A ring is needed to seal a piston in the oil circuit of a tool chuck. The honed cylinder is 8 in diameter and the piston behind the ring 7.97. The ring sits on a 5 mm stem between the piston and a 6.4 button, in a gap 3 long whose inner corners have 0.5 fillets. It has to be fitted over the button.

On assembly it passes a 9 mm thread core and then a cone that narrows from 8.8 to 8. In use it slides 5 mm at each tool change, 10,000 times, with mineral oil at 1,100 bar on the button's side and air on the other. It must also stay tight for a week at full pressure, and seal when there is hardly any. Output is 3,000 chucks a year with one ring each.

At 1,100 bar the ring must not creep into the 0.015 gap behind it, yet it has to stretch from 5 to 6.4 to pass the button. Polyurethane does both, and it withstands mineral oil and sliding.

The free diameter is 8.7, so the cylinder squeezes the ring by 0.35 a side and it seals before pressure builds. It still passes the 8.8 mouth of the cone. Only a band 0.8 wide has that diameter. From there both sides slope to 7 at the ends, which keeps friction low and gives the squeezed rubber room. The length of 2.4 leaves 0.6 free in the gap. The inner edges are rounded 0.5 to sit on the stem's fillets.

The ring is pressed in a two-part mould that parts at the band's dry edge. The outside never widens away from there on either side, so neither half has an undercut, and the flash line lies away from the oil.

CAD program (FreeCAD, mm):

```python
"""Piston seal. At its free size: the cylinder squeezes the band."""

import FreeCAD as App
import Part
from FreeCAD import Vector

STEM_D = 5
STEM_FILLET = 0.5
SEAL_D, SEAL_END_D, SEAL_L, SEAL_BAND = 8.7, 7, 2.4, 0.8


def half_section(*points):
    """A polygon of (diameter, z) corners."""
    return [Vector(d / 2, 0, z) for d, z in points]


side = half_section((STEM_D, SEAL_L / 2), (SEAL_END_D, SEAL_L / 2), (SEAL_D, SEAL_BAND / 2))
points = [Vector(p.x, 0, -p.z) for p in side] + side[::-1]
outline = Part.Face(Part.makePolygon(points + points[:1]))
seal = outline.revolve(Vector(0, 0, 0), Vector(0, 0, 1), 360)

bore_rims = [
    e for e in seal.Edges
    if isinstance(e.Curve, Part.Circle) and abs(e.Curve.Radius - STEM_D / 2) < 1e-4
]
seal = seal.makeFillet(STEM_FILLET, bore_rims)

result = seal
Part.show(result)
```
